- A finger cap for a small push switch on a toy's circuit board. Each toy has four, so 120,000 a year.
- Heights are from the board's top face, on the switch's axis.
- Switch stem: round, 2.5 mm, top at 9.5 mm with a 0.2 mm chamfer. It moves down 0.25 mm at 1.6 N.
- Cover roof: from 8.6 to 10.1 mm, with a 5.6 mm square window, corner radius 0.5 mm, centred on the axis.
- The next caps stand parallel, 6.7 mm away on two sides.
- The cap must stay proud of the roof when pressed, must never be held down by it, and must not come out through the window.
- A thumb may push with 50 N.

The window and the next caps leave little freedom, so the cap is a 5 mm square button on a 6.3 mm square flange, moulded in ABS.

The button has 0.3 mm of play a side in the window, but the stem stops it after 0.1 mm, even when the cap is lifted against the roof, as the bore then still reaches 1.9 mm down the stem. Pushed fully to one side, the flange still catches the opposite edge by 0.25 mm, so the cap stays captive. Flanges of neighbouring caps pass 0.4 mm apart. The flange's top lies at 8.1 mm, 0.5 mm under the roof, so the roof cannot hold the switch down.

The button's top is at 10.5 mm. Pressed by 0.25 mm, it still stands 0.15 mm proud. A blind 2.7 mm bore, 2.4 mm deep, sits loosely on the stem and leaves a 1 mm top. A 50 N thumb then bears on the stem with 50 / 3.5 = 14 MPa, which ABS carries. The bore's mouth is chamfered so that the cap finds its stem.

CAD program (build123d, mm):

```python
"""Key cap. Its origin is the middle of the flange's underside, 7.1 mm above the board's top face.
BOARD_Z, BOARD_TOP, KEY_TOP_Z and KEY_FLANGE_Z count from a level 15.5 mm below that face."""

from functools import cache
from build123d import *

EDGE_R = 0.5
LEAD_IN = 0.3
BOARD_Z = 13.9
BOARD_T = 1.6
BOARD_TOP = BOARD_Z + BOARD_T
KEY_W = 5
KEY_TOP_Z = 26
KEY_FLANGE_Z = 22.6
KEY_FLANGE_T = 1
KEY_FLANGE_W = 6.3
TACT_H = 9.5
TACT_STEM_D = 2.5


def rect(x0, x1, y0, y1, z, way=1, r=0):
    """A rectangle at height z that faces up (way 1) or down (-1)."""
    with BuildSketch(Plane(((x0 + x1) / 2, (y0 + y1) / 2, z), x_dir=(1, 0, 0), z_dir=(0, 0, way))) as sketch:
        if r:
            RectangleRounded(abs(x1 - x0), abs(y1 - y0), r)
        else:
            Rectangle(abs(x1 - x0), abs(y1 - y0))
    return sketch.sketch


def pad(x, y, wide, long, z, way=1, r=0):
    return rect(x - wide / 2, x + wide / 2, y - long / 2, y + long / 2, z, way, r)


def disc(x, y, d, z, way=1):
    with BuildSketch(Plane((x, y, z), x_dir=(1, 0, 0), z_dir=(0, 0, way))) as sketch:
        Circle(d / 2)
    return sketch.sketch


def mouth(part, end):
    """The edge of the hole in a piece's lowest (0) or highest (-1) face."""
    return part.faces().filter_by(Plane.XY).sort_by(Axis.Z)[end].inner_wires()[0].edges()


@cache
def make_key_cap():
    with BuildPart() as cap:
        extrude(pad(0, 0, KEY_W, KEY_W, 0, r=0.8), KEY_TOP_Z - KEY_FLANGE_Z)
        fillet(cap.edges().group_by(Axis.Z)[-1], EDGE_R)
        extrude(pad(0, 0, KEY_FLANGE_W, KEY_FLANGE_W, 0, r=EDGE_R), KEY_FLANGE_T)
        extrude(disc(0, 0, TACT_STEM_D + 0.2, 0), BOARD_TOP + TACT_H - KEY_FLANGE_Z, mode=Mode.SUBTRACT)
        chamfer(mouth(cap, 0), LEAD_IN)
    return cap.part


result = make_key_cap()
```
